Joins a forked push-pull rod to a steel lever arm, as a hinge that can be taken apart in service.

- Datum: the fork's middle plane.
- Fork: two 3 mm cheeks, 17 mm over their outsides, with 8.1 mm holes.
- Arm between them: 5 mm thick at one end of the rod, 9 mm at the other, also with an 8.1 mm hole. The same pin serves both.
- Worst load: 2.7 kN across the pin.
- The joint works in an opening centred on the datum, 25 mm wide at its mouth and narrowing to 23.7 mm where the joint swings deepest.
- At one end the pin goes in through a 12 mm hole in a wall.
- Greased, slow swinging, 3,000 operations.
- 6,000 pins a year.

Bending governs, not shear. With the 5 mm arm in the middle and the cheeks' centres 14 mm apart, 2.7 kN gives 1,350 x 5.75 = 7.8 Nm. An 8 mm pin then sees about 155 MPa, and only 27 MPa in double shear. Plain cold-heading steel is enough.

The head is upset from the wire. It is 11 mm across, to pass the 12 mm hole, and 2 mm thick.

A groove of 7 mm diameter takes a bought retaining clip, so the pin comes out without damage. It starts 17.4 mm from the head, leaving the 17 mm fork 0.4 mm of play. The shank is 19.9 mm long. Head and tip reach 10.5 and 11.4 mm from the middle plane, inside the 11.8 mm allowed at the narrowest place. Both ends are chamfered, and the pin is zinc-plated.

CAD program (FreeCAD, mm):

```python
"""Fork pin. The shank runs up from z = 0, under the head; the fork's middle plane is at z = 8.5."""

import FreeCAD as App
import Part
from FreeCAD import Vector

JOINT_D = 8
JOINT_HEAD = 11
JOINT_HEAD_T = 2
JOINT_TIP = 2.5
JOINT_END = 0.4
JOINT_CLIP = (7, 14, 0.9)
FORK_W = 17
FORK_GRIP = FORK_W + 0.4


def tube(outside, bore, length):
    piece = Part.makeCylinder(outside / 2, length)
    return piece.cut(Part.makeCylinder(bore / 2, length))


grip = FORK_GRIP
length = FORK_GRIP + JOINT_TIP

pin = Part.makeCylinder(JOINT_D / 2, length)
head = Part.makeCylinder(JOINT_HEAD / 2, JOINT_HEAD_T, Vector(0, 0, -JOINT_HEAD_T))
pin = pin.fuse(head).removeSplitter()
ends = sorted(pin.Edges, key=lambda e: e.CenterOfMass.z)
pin = pin.makeChamfer(JOINT_END, [ends[0], ends[-1]])
groove, _, width = JOINT_CLIP
pin = pin.cut(tube(JOINT_HEAD, groove, width + 0.05).translated(Vector(0, 0, grip)))

result = pin
Part.show(result)
```
